This is the working tip of a magnet rod that draws beads through the floor of a plastic sleeve.

- Enclose a magnet 3.5 mm across and 15 mm long, as close to the lower end as possible.
- Take a 3.5 × 5 mm spigot of the rod's stem above the magnet, bonded in.
- Match the stem's 4.2 mm diameter, and slide through a 4.5 mm guide.
- Enter a sleeve whose bore narrows to 4.4 mm above a conical floor of 118°. Working gap to the floor, at the tip's edge: 0.2 mm.
- Push the sleeve off its holder with up to 5 N.
- Don't shunt the magnet's field.
- Resist salts and disinfectant.
- Sixteen go into each of 200 machines a year.

Every tenth of a millimetre in front of the magnet costs field in the liquid, so the floor is only 0.3 mm thick and flat inside, and the magnet lies directly on it. The material has to let the field through: 316 is practically non-magnetic and stands the salts.

The cap is 20.3 mm long: 0.3 mm of floor, 15 mm of magnet and 5 mm of spigot. Its 3.57 mm bore leaves 0.035 mm a side for adhesive, and a wall of 0.315 mm. It is turned from ground 4.2 mm bar, so its diameter needs no further cut; the bore is made first, then the closed tip from the other end. A 0.2 mm chamfer keeps the edge clear of the sleeve's conical floor.

The part in CadQuery (millimetres):

```python
"""Rod cap. The closed tip that holds the magnet against its thin, flat floor."""

import cadquery as cq

ROD_D = 4.2
CAP_FLOOR = 0.3
CAP_BORE = 3.57
CAP_EDGE = 0.2
SPIGOT_L = 5
MAGNET_L = 15
CAP_L = CAP_FLOOR + MAGNET_L + SPIGOT_L

result = (
    cq.Workplane("XY")
    .circle(ROD_D / 2)
    .extrude(CAP_L)
    .faces("<Z")
    .edges()
    .chamfer(CAP_EDGE)
    .faces(">Z")
    .workplane(origin=(0, 0, CAP_L))
    .hole(CAP_BORE, CAP_L - CAP_FLOOR)
)
```
